At the front of a tool carrier, this upright holds the inner end of a lift pivot pin and offers an eye for craning.

- Datum: the pivot's axis, y forward, z up.
- The hull's front wall is a flat steel face 40 mm behind the axis. A hood's front edge is flush with this face, 297 mm above the axis. To come off, the hood is tilted up 8° at the front and then drawn 11 mm forward.
- Pivot pin: 20 mm. Lifting arms pull on it with up to 5.7 kN at this support, forward and up.
- The arm swings 1 mm beside the outer face. On the inner face sits the pin's circlip. A rubber gaiter on the wall ends 4 mm beside this face, from below up to 8 mm above the axis.
- Sling hook with a 36 mm tip, centred 305 mm above the axis and close to the wall. Pull 4 kN, up to 45° off upright.
- Rain, mud and shocks from the tool.
- Two per machine, 300 a year.

Both loads should reach the front wall by the shortest way, so the post is an upright plate welded to the wall by its rear edge. It is laser-cut from 8 mm S355, and the weld line is 371 mm long.

At the pivot the plate stands 74 mm out from the wall, which leaves 24 mm of metal ahead of the 20.3 mm hole. The pin presses on it with 5,700 / (20 × 8) = 36 MPa.

The eye is a 42 mm hole in a head of 33 mm radius. Its two sides give 2 × 12 × 8 = 192 mm², or 21 MPa at 4 kN. A sling that leans 45° straight inward also bends the head across its thickness: 2.8 kN × 30 mm on the 28 × 8 mm left beside the hole gives about 280 MPa. That margin is thin, so slings should be long.

Between pivot and eye the post narrows to 40 mm. Beside the hood its rear edge steps forward by 2 mm, so the hood tilts up freely. At 8° the hood's edge is 26 mm above the head, and comes forward over it.

CAD program (FreeCAD, mm):

```python
"""Front post, drawn in the machine's coordinates: the pivot's axis lies at y = 990, z = 330, and x = 0 is the middle of the plate."""

import FreeCAD as App
import Part
from FreeCAD import Vector
from math import sin, tan

LUG = 8
FRONT_Y = 950
FRONT_EYE = (985, 635)
FRONT_EYE_R = 33
FRONT_EYE_D = 42
LIFT_AT = (990, 330)
PIN_D = 20
X = Vector(1, 0, 0)


def outline(x, *corners):
    """Edges from the first corner to the last, through corners (y, z), or (y, z, radius) where they are round."""
    p, edges = [Vector(x, *c[:2]) for c in corners], []
    start = p[0]
    for k in range(1, len(p) - 1):
        r = corners[k][2] if len(corners[k]) > 2 else 0
        if r:
            back, on = (p[k - 1] - p[k]).normalize(), (p[k + 1] - p[k]).normalize()
            half = back.getAngle(on) / 2
            a, b = p[k] + back * (r / tan(half)), p[k] + on * (r / tan(half))
            middle = p[k] + (back + on).normalize() * (r / sin(half) - r)
            edges.append(Part.LineSegment(start, a).toShape())
            edges.append(Part.Arc(a, middle, b).toShape())
            start = b
        else:
            edges.append(Part.LineSegment(start, p[k]).toShape())
            start = p[k]
    edges.append(Part.LineSegment(start, p[-1]).toShape())
    return edges


def make_front_post():
    (y, z), r = FRONT_EYE, FRONT_EYE_R
    x = -LUG / 2
    edges = outline(x, (y - r, z), (y - r, 618), (FRONT_Y, 616), (FRONT_Y, 245), (985, 260, 10), (1024, 300, 25), (1024, 360, 25), (990, 410, 40), (990, 570, 30), (y + r, 605, 30), (y + r, z))
    # The round end about the eye
    edges.append(Part.Arc(Vector(x, y + r, z), Vector(x, y, z + r), Vector(x, y - r, z)).toShape())
    post = Part.Face(Part.Wire(edges)).extrude(X * LUG)

    eye = Part.makeCylinder(FRONT_EYE_D / 2, LUG + 2, Vector(x - 1, *FRONT_EYE), X)
    pin = Part.makeCylinder((PIN_D + 0.3) / 2, LUG + 2, Vector(x - 1, *LIFT_AT), X)
    return post.cut(eye).cut(pin)


result = make_front_post()
Part.show(result)
```
